- One of a pair that carries a lathe platform and straddles a column, front and back, so that the platform can be set at different heights.
- Datum: the underside of the platform's top plate, measured downwards.
- Column: 50 mm square, with 10.5 mm cross holes 22, 47.4 and 72.8 mm below its top end.
- The top plate must stand 1 to 255 mm above the column's end, in 25.4 mm steps, on two M10 bolts each time.
- A web ties the pair along one edge for the top 170 mm. It must clear the column by 0.5 mm.
- Load per pair: 500 N down, 50 mm from the column's axis on the side away from the web, and a 100 N shove front to back, 513 mm above the column's end at the top setting.
- 20,000 a year.

Twelve 10.5 mm holes at the column's own pitch of 25.4 mm do the whole job. The first is 23 mm down, to meet the column's top hole at the lowest setting. The last, at 302.4 mm, meets its middle hole at the highest.

The strap is 51 mm wide, so its edge stands 0.5 mm proud of the column and holds the web clear.

At the top setting, 107 mm of strap is free between the web and the upper bolt. Half the shove bends it with 50 N × 107 / 2 = 2.7 N·m. Across a hole, 5 mm of S235 has 169 mm³, so that is 16 MPa. The shove also acts 513 + 22 = 535 mm above the upper bolt. The straps' bending takes 2 × 2.7 N·m of its 53.5 N·m, and the other 48.1 N·m pulls on one strap and pushes on the other, whose middles are 55 mm apart on the column: 48.1 / 0.055 = 875 N. With 250 N of the weight, that is 1,125 N on 202.5 mm², or 5.6 MPa more. The weight stands 50 mm off the column's axis, so it also bends each strap edgewise with 250 N × 50 = 12.5 N·m. Across a hole, the strap has 2,149 mm³ that way, so that is another 5.8 MPa, which brings the strap to 27 MPa.

One die punches the whole row and the strip is cropped at 318 mm. Both straps of a pair then agree, and a bolt passes straight through. Powder coat follows welding.

CAD program (CadQuery, mm):

```python
"""Strap."""

import cadquery as cq

STEP = 25.4
STRAP_T = 5
BOLT_HOLE = 10.5  # ISO 273 fine clearance for M10, which leaves 0.3 after coating
TOP_HOLE = 22  # below the column's end
STOP_GAP = 1  # under the top plate at the lowest setting, so that the bolts always go in
STRAP_L, STRAP_W, STRAP_HOLES = 318, 51, 12
STRAP_HOLE_XS = [TOP_HOLE + STOP_GAP + n * STEP for n in range(STRAP_HOLES)]

result = (
    cq.Workplane("XY")
    .box(STRAP_L, STRAP_W, STRAP_T, centered=(False, True, False))
    .pushPoints([(x, 0) for x in STRAP_HOLE_XS])
    .circle(BOLT_HOLE / 2)
    .cutThruAll()
)
```
